Design the plate that four ball nuts raise, and that carries the turntable of a 500 kg jacking robot. Positions are from its centre, in mm.

Below: nuts at (±144, ±172), 36 body, 58 flange, four M6 on a 47 circle; each screw passes up through, and the 27 stop on its top must reach the nut through the same hole as the plate rises. Guide bushes at (±198, ±132), 34 spigot, 54 flange, three M5 on a 44 circle; they must be able to settle on their posts. A gearbox at (225, 0), 50 pilot, 62 square, four M5 on a 70 circle toward its corners, all turned 20 degrees clockwise seen from above. A switch flag with M5 screws at (186, -60) and (186, -82).

Above: a slewing ring, 321.9 spigot, 358 race, twelve M8 on a 338 circle. It must shift 0.5 either way along x to set its gear's backlash. An M12 switch stands at (246, 54).

Round the rim goes a 1.5 skirt on six M4 screws; it must pass a 562 opening. The worst nut pushes 3.0 kN. 200 a year.

Everything bolts to one flat disc, so I laser cut it from 12 mm S235, 544 mm across. With the skirt on, that leaves about 7 mm to the opening, and 5 mm at the heads of its screws. The worst nut pushes 45 mm outside the ring's edge: 3,000 × 45 = 135 Nm. Over a strip 100 mm wide and 11 mm thick that is about 67 MPa.

Rolled plate isn't flat enough for a slewing ring, so every seat is milled 1 mm deep: one 361 mm circle on top, and separate spots for nuts, bushes and gearbox below. The hole for the ring's spigot is an oval, 323 by 322 mm, which lets it slide toward the pinion but not sideways. The bush holes are 34.5 mm for the 34 mm spigots, so the bushes find their posts before they are tightened. Holes of 30 mm let the screw stops through. The 12 mm edge also takes the skirt's M4 threads, drilled in radially. Zinc plated.

The model, in build123d:

```python
"""Lift plate."""

import math
from build123d import *

ADD, CUT = Mode.ADD, Mode.SUBTRACT
LOW = (Align.CENTER, Align.CENTER, Align.MIN)
SIDES = (-1, 1)  # left, right; the robot drives toward -x
PITCH = {3: 0.5, 4: 0.7, 5: 0.8, 6: 1.0, 8: 1.25, 10: 1.5}
CORE = {3: 2.5, 4: 3.3, 5: 4.2, 6: 5.0, 8: 6.8, 10: 8.5}
CLEAR = {3: 3.4, 4: 4.5, 5: 5.5, 6: 6.6, 8: 9.0}
LEAD_IN = 0.5


def polar(radius, count, first=0, centre=(0, 0)):
    turns = [math.radians(first + k * 360 / count) for k in range(count)]
    return [(centre[0] + radius * math.cos(a), centre[1] + radius * math.sin(a)) for a in turns]


def corners(x, y, centre=(0, 0)):
    return [(centre[0] + a * x, centre[1] + b * y) for a in SIDES for b in SIDES]


PLATE_Z, PLATE_T, PLATE_D, FACED = 209, 12, 544, 1  # every seat is milled so deep
UNDER_Z = PLATE_Z + FACED
NUT_SEAT_D, GUIDE_SEAT_D, GEARBOX_SEAT_D = 60, 56, 88
SCREWS_XY, POSTS_XY = corners(144, 172), corners(198, 132)
NUT_BOLT_R = 23.5
STOP_WASHER_D = 27
GUIDE_D = 34
GUIDE_SCREW_R = 22
GUIDE_FLOAT = 0.5  # bushes and nuts settle on their posts and screws, and are tightened after a first stroke
GEARBOX_PILOT = 50
GEARBOX_SCREW_R = 35
SKIRT_SCREWS = [30 + 60 * k for k in range(6)]
FLAG_SCREWS = [(186, -82), (186, -60)]
SWITCH_D = 12
HOME_XY = (246, 54)
MODULE = 2.5
RING_TEETH = 160
PINION_TEETH = 20
RING_SPIGOT = 322
RING_SEAT_D = 361
RING_SHIFT = 0.5
RING_BOLTS = polar(169, 12, 15)
PINION_X = MODULE * (RING_TEETH + PINION_TEETH) / 2
TURN_DRIVE_ANGLE = -20


def rods(d, z0, z1, places=((0, 0),), mode=ADD, plane=Plane.XY):
    with Locations(*[plane.location * Pos(x, y, z0) for x, y in places]):
        Cylinder(d / 2, z1 - z0, align=LOW, mode=mode)


def holes(d, z0, z1, places=((0, 0),), plane=Plane.XY):
    rods(d, z0, z1, places, CUT, plane)


def cones(d, z, way, places=((0, 0),), depth=1.5):
    """90 degree countersinks, d across at the face z, which looks up (way 1) or down (-1)."""
    with Locations(*[Location((x, y, z), (90 + 90 * way, 0, 0)) for x, y in places]):
        Cone(d / 2, d / 2 - depth, depth, align=LOW, mode=CUT)


def blind_threads(size, z, way, depth, places=((0, 0),), plane=Plane.XY):
    holes(size, *sorted((z, z - way * depth)), places, plane)
    holes(CORE[size], *sorted((z, z - way * (depth + 3 * PITCH[size]))), places, plane)


def oval(w, h, at=(0, 0)):
    with BuildSketch() as shape:
        with Locations(at):
            SlotOverall(max(w, h), min(w, h), rotation=90 * (h > w))
    return shape.sketch


def spread(place, points, z=0, down=False):
    return [place * Pos(x, y, z) * Rot(180 * down, 0, 0) for x, y in points]


def flat(places):
    return [tuple(place.position)[:2] for place in places]


NUT_BOLTS = polar(NUT_BOLT_R, 4, 45)  # the load presses on the flange, so four screws do
GEARBOX_SCREWS = polar(GEARBOX_SCREW_R, 4, 45)
TURN_DRIVE = Location((PINION_X, 0, UNDER_Z), (0, 0, TURN_DRIVE_ANGLE))
GUIDE_SCREWS = polar(GUIDE_SCREW_R, 3)


def radial(centres, z):
    """Places whose x points away from the lift's axis."""
    return [Location((x, y, z), (0, 0, math.degrees(math.atan2(y, x)))) for x, y in centres]


NUTS, GUIDES = radial(SCREWS_XY, UNDER_Z), radial(POSTS_XY, UNDER_Z)
PLATE_DRILLED = {6: flat(p for nut in NUTS for p in spread(nut, NUT_BOLTS)), 5: flat(spread(TURN_DRIVE, GEARBOX_SCREWS) + [p for guide in GUIDES for p in spread(guide, GUIDE_SCREWS)])}
PLATE_TAPPED = {8: RING_BOLTS, 5: FLAG_SCREWS}
PLATE_BORES = [(GUIDE_D + GUIDE_FLOAT, POSTS_XY), (GEARBOX_PILOT, [(PINION_X, 0)])]
PLATE_SEATS = [(NUT_SEAT_D, SCREWS_XY), (GUIDE_SEAT_D, POSTS_XY), (GEARBOX_SEAT_D, [(PINION_X, 0)])]
PLATE_CLAMP_HOLES = polar(240, 2, 90) + corners(232, 85)
PLATE_CUT = [(SWITCH_D + 0.4, [HOME_XY]), (STOP_WASHER_D + 3, SCREWS_XY), (10, PLATE_CLAMP_HOLES)]
SKIRT_THREAD = 11


def ring_pilot():
    return oval(RING_SPIGOT + 2 * RING_SHIFT, RING_SPIGOT)


with BuildPart() as plate:
    rods(PLATE_D, 0, PLATE_T)
    holes(RING_SEAT_D, PLATE_T - FACED, PLATE_T)
    extrude(ring_pilot(), PLATE_T, mode=CUT)
    chamfer(plate.faces().filter_by(Plane.XY).sort_by(Axis.Z)[1].inner_wires()[0].edges(), LEAD_IN)
    for d, places in PLATE_CUT:
        holes(d, 0, PLATE_T, places)
    for d, places in PLATE_SEATS:
        holes(d, 0, FACED, places)
    for d, places in PLATE_BORES:
        holes(d, 0, PLATE_T, places)
        cones(d + 2 * LEAD_IN, FACED, -1, places)
    for size, places in PLATE_DRILLED.items():
        holes(CLEAR[size], 0, PLATE_T, places)
    for size, places in PLATE_TAPPED.items():
        holes(size, 0, PLATE_T, places)
    for turn in SKIRT_SCREWS:
        blind_threads(4, PLATE_D / 2, 1, SKIRT_THREAD, [(0, PLATE_T / 2)], Plane.YZ.rotated((0, 0, turn)))

result = plate.part
```
